The load deck of a tracked carrier is a thin steel plate, 620 x 1,200 mm, on a frame. This part is the frame's long edge member. Measure y from the deck's middle and z down from the plate's underside.

- The plate lies on it along the whole long edge and is screwed down from above with M6 at y = -588, 0 and 588, 10 mm in from the plate's edge. The plate comes off for service.
- Cross bars, 30 mm wide and 50 mm high, meet its inner side at y = ±195 and ±585. Only those at ±195 rest on the chassis.
- Worst load: 1.5 kN down at one end.
- Water must not collect in it, and it must stay within the plate's length.
- Track lugs pass 80 mm below the plate. Leave at least 10 mm for mud.
- 400 a year.

The rail overhangs its last support by about 400 mm, so bending there sets the section. The end load gives 1,500 x 402 = 603 N m.

I use 30 x 50 x 2 mm hollow section, standing on edge. Its modulus is about 3,900 mm3 and the stress 155 MPa, so S355 leaves a factor of 2.3. The 50 mm height matches the cross bars for welding and leaves 30 mm above the lugs.

The rail is sawn to 1,194 mm, which leaves room for a 3 mm cap welded on each end within the plate's 1,200 mm.

The plate's screws need threads in a closed tube, so three 9 mm holes in the top wall, countersunk to 10 mm, take flush blind rivet nuts. They lie 5 mm outboard of the rail's centre line, to suit the screws 10 mm from the plate's edge, and still on the flat of the tube.

Water gets in through the rivet nuts, past the screws or when the plate is off, and with both ends capped a plain bottom wall would hold it. So two 9 mm drain holes go through the bottom wall, on the centre line at y = -580 and 580. They are drilled and countersunk like the holes for the rivet nuts, and their rims stay 12 mm from the rail's ends, clear of the caps' welds.

CAD program (OpenSCAD, mm):

```openscad
/*
Side rail.

It lies along Z here, from one end, so the deck's middle is at z = 597.
+Y is up, with the plate's underside at y = 25, and -X is outboard.
*/

$fn = 96;

DECK_W = 620;
DECK_L = 1200;
RAIL_W = 30;
RAIL_H = 50;
RAIL_WALL = 2;
RAIL_R = 3;
RAIL_CAP_T = 3;
RAIL_X = (DECK_W - RAIL_W) / 2;
RAIL_L = DECK_L - 2 * RAIL_CAP_T;
SIDE_SCREW_YS = [-588, 0, 588];
SIDE_SCREW_X = 300;
SIDE_DRAIN_YS = [-580, 580];
RIVET_HOLE = 9;
RIVET_SINK = 10;
eps = 0.01;

module rounded_rectangle(w, h, radius) {
    offset(r = radius)
        square([w - 2 * radius, h - 2 * radius], center = true);
}

// 90 degree countersunk hole, down along -Z from the origin.
module countersunk_hole(d, sink, depth) {
    rotate_extrude()
        polygon([
            [0, -depth],
            [d / 2, -depth],
            [d / 2, -(sink - d) / 2],
            [sink / 2 + eps, eps],
            [0, eps]
        ]);
}

// Hollow section along Z, with countersunk holes at the given [x, z] through its +Y and -Y walls.
module tube(w, h, wall, radius, length, top = [], under = [], d = RIVET_HOLE, sink = RIVET_SINK) {
    difference() {
        linear_extrude(height = length)
            difference() {
                rounded_rectangle(w, h, radius);
                rounded_rectangle(w - 2 * wall, h - 2 * wall, radius - wall);
            }
        for (p = top)
            translate([p[0], h / 2, p[1]])
                rotate([-90, 0, 0])
                    countersunk_hole(d, sink, h / 2);
        for (p = under)
            translate([p[0], -h / 2, p[1]])
                rotate([90, 0, 0])
                    countersunk_hole(d, sink, h / 2);
    }
}

SIDE_RAIL_HOLES = [for (y = SIDE_SCREW_YS) [RAIL_X - SIDE_SCREW_X, RAIL_L / 2 + y]];
SIDE_RAIL_DRAINS = [for (y = SIDE_DRAIN_YS) [0, RAIL_L / 2 + y]];  // let out what comes in through the rivet nuts

module side_rail() {
    tube(RAIL_W, RAIL_H, RAIL_WALL, RAIL_R, RAIL_L, SIDE_RAIL_HOLES, SIDE_RAIL_DRAINS);
}

side_rail();
```
